Between a robot vacuum's dust-bin well and its blower hood, air at 8 kPa suction must cross a gap without leaking. Heights are from the floor and widths from the centre line: the well's rear wall has a port 42 mm wide from 27 to 36.5 mm high, with 2 mm corner radii; facing it, the hood's open front has 2 mm walls whose outer faces lie 25 mm either side and 39.3 mm high, and its lower side is closed by a floor plate's edge from 23 to 26 mm. The gap is an even 2.2 mm, as both faces lean alike, the seal is glued to the hood, the well slides down past it at assembly, and 50,000 seals go into a year's robots.

The gap is even as drawn, but moulding tolerances want something soft. I choose closed-cell foam 3 mm thick, since air would pass through open cells, with an adhesive back for the hood. In the gap it is squeezed by 0.8 mm, about 27%, which is enough to seal.

Softness alone does not let the well slide past. The well's lower rear edge and the upper edge of its port are still square, and on the way down each meets 0.8 mm of foam, which it can roll up or tear. I ask the well's designer for a 1 mm chamfer at 45° on the outside of both edges. It reaches 0.2 mm deeper than the foam stands out, so it presses the foam back toward the hood. The model below draws only the seal.

The outline is a plain rectangle, 50 mm wide and from 23.5 to 40.3 mm high. It covers the hood's side and top walls and most of the floor plate's edge, so all four sides have backing.

The window repeats the port's 42 × 9.5 mm and its corner radii, and no foam stands in the air stream. It leaves 4 mm of foam at each side, 3.5 mm below and 3.8 mm above. The port's chamfer takes the full squeeze from the lowest 1 mm of the strip above; the other 2.8 mm keep it, and 1.8 mm of them lie on the hood's top wall.

With one thickness and a flat outline, a steel-rule die cuts it from sheet at little tooling cost.

The part in FreeCAD (millimetres):

```python
"""Hood gasket, drawn lying flat: X is the width from the centre line, Y the height from the floor, Z the thickness from the hood toward the well."""

import FreeCAD as App
import Part
from FreeCAD import Vector

FOAM_SQUEEZE = 0.3
FLOOR = 23
FAN_PORT_X, FAN_PORT_Z = 21, (27, 36.5)
FAN_Z = (41.4, 61.4, 74)
MOUNT_T = 3
MOUNT_GAP = MOUNT_T * (1 - FOAM_SQUEEZE)
HOOD_R = 25
HOOD_TOP = FAN_Z[0] - MOUNT_GAP


def pad(x0, x1, y0, y1, z0, z1, r):
    """A box with its upright edges rounded to r."""
    box = Part.makeBox(x1 - x0, y1 - y0, z1 - z0, Vector(x0, y0, z0))
    uprights = [e for e in box.Edges if e.BoundBox.ZLength > (z1 - z0) / 2]
    return box.makeFillet(r, uprights)


gasket = pad(-HOOD_R, HOOD_R, FLOOR + 0.5, HOOD_TOP + 1, 0, 3, 1)
gasket = gasket.cut(pad(-FAN_PORT_X, FAN_PORT_X, *FAN_PORT_Z, 0, 3, 2))

result = gasket
Part.show(result)
```
